- Drives the hollow input sleeve of a robot's base reducer, leaving the middle free for cables.
- Datum: end face of that sleeve, upward.
- Sleeve: 102 mm outside, with a centring boss 68 mm across and 2.5 high, and six M5 threads on an 88 mm circle.
- Pinion: module 1.5, 28 teeth, 98.25 mm off the axis, teeth from −0.5 to 16.5 mm.
- Ball bearing 70 × 90 × 10, lower face at 26 mm; its inner ring is pressed on this part.
- A fixed tube, 58 mm outside, passes through.
- Room: 246 mm across, up to the bearing.
- Up to 675 rpm in grease. The joint peaks at 2,450 N m behind 36.75:1; take 80% efficiency.
- Yearly need: 500.

Centre distance and pinion fix the teeth: 2 × 98.25 / 1.5 − 28 = 103. Worked back from the joint, the gear sees 2,450 / 36.75 / 0.8 = 83 N m, or 1.1 kN at the teeth. They are 16 mm wide, in 16MnCr5, hobbed and then case-hardened for wear.

Gear and bearing journal are one turned piece, so they run true to each other. A neck 74 mm across rises from the teeth to the bearing's shoulder at 26 mm. The bore is 60 mm, which leaves 1 mm round the fixed tube and 5 mm of steel under the bearing.

A recess 68 mm across and 3 deep centres the gear on the sleeve's boss; this and the journal are ground after hardening. The six M5 heads are sunk 5.5 mm, half a millimetre below the face, and stand clear of the neck. They carry only 83 / 0.044 / 6 = 314 N each.

The part in CadQuery (millimetres):

```python
"""J1 centre gear."""

import math
import cadquery as cq

TIGHT = 0.01
LEAD_IN = 0.5
CLEARANCE = {3: 3.4, 4: 4.5, 5: 5.5, 6: 6.6, 8: 9, 10: 11, 12: 13.5}
HEAD = {3: 5.5, 4: 7, 5: 8.5, 6: 10, 8: 13, 10: 16, 12: 18}  # ISO 4762

MODULE, TEETH, WIDTH = 1.5, 103, 16
SCREW_CIRCLE, SCREW_COUNT, SCREW_D = 88, 6, 5
SLEEVE = 58  # outside
J1_BEARING, J1_SHOULDER = (70, 90, 10), 10  # 6814: bore, outside, width; its distance from the teeth
J1_GEAR_PILOT, GEAR_RECESS = 68, 3
BACKLASH = 0.06


def polar(r, angle):
    return r * math.cos(math.radians(angle)), r * math.sin(math.radians(angle))


def gear_outline(module, teeth):
    """Involute teeth, 20 degrees, with one tooth on +x."""
    pitch_r = module * teeth / 2
    base, root, tip = pitch_r * math.cos(math.radians(20)), pitch_r - 1.25 * module, pitch_r + module

    def half_angle(r):
        involute = [math.tan(a) - a for a in (math.radians(20), math.acos(min(base / r, 1)))]
        return math.degrees((math.pi * module / 2 - BACKLASH) / (2 * pitch_r) + involute[0] - involute[1])

    radii, step = [root + (tip - root) * k / 4 for k in range(5)], 360 / teeth
    outline = cq.Workplane("XY").moveTo(*polar(root, -half_angle(root)))
    for k in range(teeth):
        mid = k * step
        outline = (
            outline
            .spline([polar(r, mid - half_angle(r)) for r in radii[1:]], includeCurrent=True)
            .threePointArc(polar(tip, mid), polar(tip, mid + half_angle(tip)))
            .spline([polar(r, mid + half_angle(r)) for r in radii[-2::-1]], includeCurrent=True)
            .threePointArc(polar(root, mid + step / 2), polar(root, mid + step - half_angle(root)))
        )
    return outline.close()


bore, journal = SLEEVE / 2 + 1, (J1_BEARING[0] + TIGHT) / 2
shoulder = WIDTH + J1_SHOULDER
top = shoulder + J1_BEARING[2]
head = WIDTH - SCREW_D - 0.5  # height of the faces under the screws' heads

# Teeth, shoulder and bearing journal
result = (
    gear_outline(MODULE, TEETH).extrude(WIDTH)
    .union(cq.Workplane("XY").circle(journal + 2).extrude(shoulder))
    .union(cq.Workplane("XY").circle(journal).extrude(top))
    .faces(">Z").edges().chamfer(LEAD_IN)
)

# Bore and pilot recess
result = (
    result
    .cut(cq.Workplane("XY").circle(bore).extrude(top))
    .cut(cq.Workplane("XY").circle(J1_GEAR_PILOT / 2).extrude(GEAR_RECESS))
    .faces("<Z").edges(cq.selectors.RadiusNthSelector(0)).chamfer(LEAD_IN)
)

# Screws, with their heads sunk below the teeth's upper face
result = (
    result
    .copyWorkplane(cq.Workplane("XY", origin=(0, 0, WIDTH)))
    .polarArray(SCREW_CIRCLE / 2, 180 / SCREW_COUNT, 360, SCREW_COUNT)
    .cboreHole(CLEARANCE[SCREW_D], HEAD[SCREW_D] + 1, WIDTH - head)
)
```
